Two motor leads enter a robot's wrist along its bend axis and need holding there. They turn with the wrist by ±115° and pull with a few newtons.

Datum: the bend axis. A post stands parallel to it, 14.5 mm off, and ends in a 7 mm hexagon with an M4 thread. The leads lie in a bought clip for 8 mm: band 9 mm wide, 11.4 with its rubber. Its M4 hole is 12 mm sideways from the bundle's middle, and its flat seat is 6.3 mm from that middle.

Join post and clip so that the bundle runs parallel to the post, 21.5 mm from it, with the bend axis between the two. Everything turns inside a standing bore of 40 mm and may reach 20 mm beyond the post's end. The clip is fitted from its own side, with no room for a spanner behind. 200 a year, in light grease and oil mist.

Post and clip seat are square to each other, so an angle joins them: S235 sheet, 2 mm thick and 9 wide like the clip's band, laser cut, bent, tapped and zinc plated.

The foot's 4.5 mm hole lies 11.5 mm from the leg's outside. With the clip's 6.3 that makes 17.8 mm, and √(17.8² + 12²) = 21.5 mm, as asked, once the bracket is turned on its post.

The leg's thread is 10.5 mm above the foot's underside. The clip's rubber then begins at 4.8 mm, clear of the 4 mm outside bend. M4 is tapped straight into the sheet, nearly three turns, so no nut has to be held.

The ends have 3.5 mm corner radii. The foot's end then sweeps a radius of 19.4 mm in the bore's 20. The leg ends 15 mm beyond the post.

The model, in build123d:

```python
"""Lead bracket. Its foot's underside, z = 0, lies on the post's end. The bend axis runs along z, through x = -8.1 and y = -0.5."""

from dataclasses import dataclass
from build123d import *

PITCH = {3: 0.5, 4: 0.7, 5: 0.8, 6: 1, 8: 1.25, 10: 1.5, 12: 1}  # the last is a fine thread
CLEARANCE = {3: 3.4, 4: 4.5, 5: 5.5, 6: 6.6, 8: 9, 10: 11, 12: 13.5}
COUNTERBORE = {3: 6.5, 4: 7.5, 5: 9.5, 6: 11, 8: 15, 12: 20}


@dataclass(frozen=True)
class Bracket:
    """Steel angle for a clip. Its foot lies on z = 0 toward +y, and its leg stands on y = 0."""
    t: float
    width: float
    foot_holes: tuple  # from the leg's outside
    leg_hole: float
    screw: int


LEAD_BRACKET = Bracket(2, 9, (11.5,), 10.5, 4)
DOWN = (Align.CENTER, Align.CENTER, Align.MAX)
TO_NEAR = Rot(90, 0, 0)


def outline(corners, plane=Plane.XY):
    """A closed polygon. A third number on a corner rounds it."""
    with BuildSketch() as sketch:
        Polygon(*[corner[:2] for corner in corners], align=None)
        for x, y, radius in [corner for corner in corners if len(corner) == 3]:
            fillet(sketch.vertices().sort_by_distance((x, y, 0))[0], radius)
    face = sketch.sketch.face()
    return plane * (face if face.normal_at().Z > 0 else -face)


def spots(face, points):
    """Places on a face, whose z points out of the metal."""
    return [face * Pos(x, y) for x, y in points]


@dataclass(frozen=True)
class Holes:
    """Like holes, which are cut from the piece together."""
    kind: str  # drill, ream or tap
    places: list
    d: float
    depth: float
    through: bool = True
    counterbore: tuple = None  # diameter, depth
    countersink: float = None
    run_out: float = 3  # pitches of core hole under a blind thread

    @property
    def core(self):
        """Diameter and depth of the drill that goes before a tap or a reamer."""
        if self.kind == "ream":
            return round(self.d - 0.2, 1), self.depth + 0.6
        return round(self.d - PITCH[self.d] + 0.01, 1), self.depth + (0 if self.through else self.run_out * PITCH[self.d])


def tapped(places, d, depth, through=False, **more):
    return Holes("tap", places, d, depth, through, **more)


def clearance(places, screw, depth, sunk=0):
    """Through holes for a screw, its head sunk so deep."""
    return Holes("drill", places, CLEARANCE[screw], depth, counterbore=(COUNTERBORE[screw], sunk) if sunk else None)


def drill(*patterns):
    for holes in patterns:
        with Locations(*holes.places):
            Cylinder(holes.d / 2, holes.depth, align=DOWN, mode=Mode.SUBTRACT)
            if holes.kind != "drill" and not holes.through:
                Cylinder(holes.core[0] / 2, holes.core[1], align=DOWN, mode=Mode.SUBTRACT)
            if holes.counterbore:
                Cylinder(holes.counterbore[0] / 2, holes.counterbore[1], align=DOWN, mode=Mode.SUBTRACT)
            if holes.countersink:
                Cone(0, holes.countersink / 2, holes.countersink / 2, align=DOWN, mode=Mode.SUBTRACT)


def level(z):
    return Pos(0, 0, z)


def foot_holes(size):
    return clearance(spots(level(size.t), [(0, y) for y in size.foot_holes]), size.screw, size.t)


def leg_tap(size):
    return tapped([level(size.leg_hole) * TO_NEAR], size.screw, size.t, through=True)


size = LEAD_BRACKET

t, half = size.t, size.width / 2
foot, leg = size.foot_holes[-1] + half, size.leg_hole + half
with BuildPart() as angle:
    extrude(outline([(0, 0, 2 * t), (foot, 0), (foot, t), (t, t, t), (t, leg), (0, leg)], Plane.YZ), half, both=True)
    fillet(angle.edges().filter_by(Axis.Z).group_by(Axis.Y)[-1] + angle.edges().filter_by(Axis.Y).group_by(Axis.Z)[-1], half - 1)
    drill(foot_holes(size), leg_tap(size))

result = angle.part
```
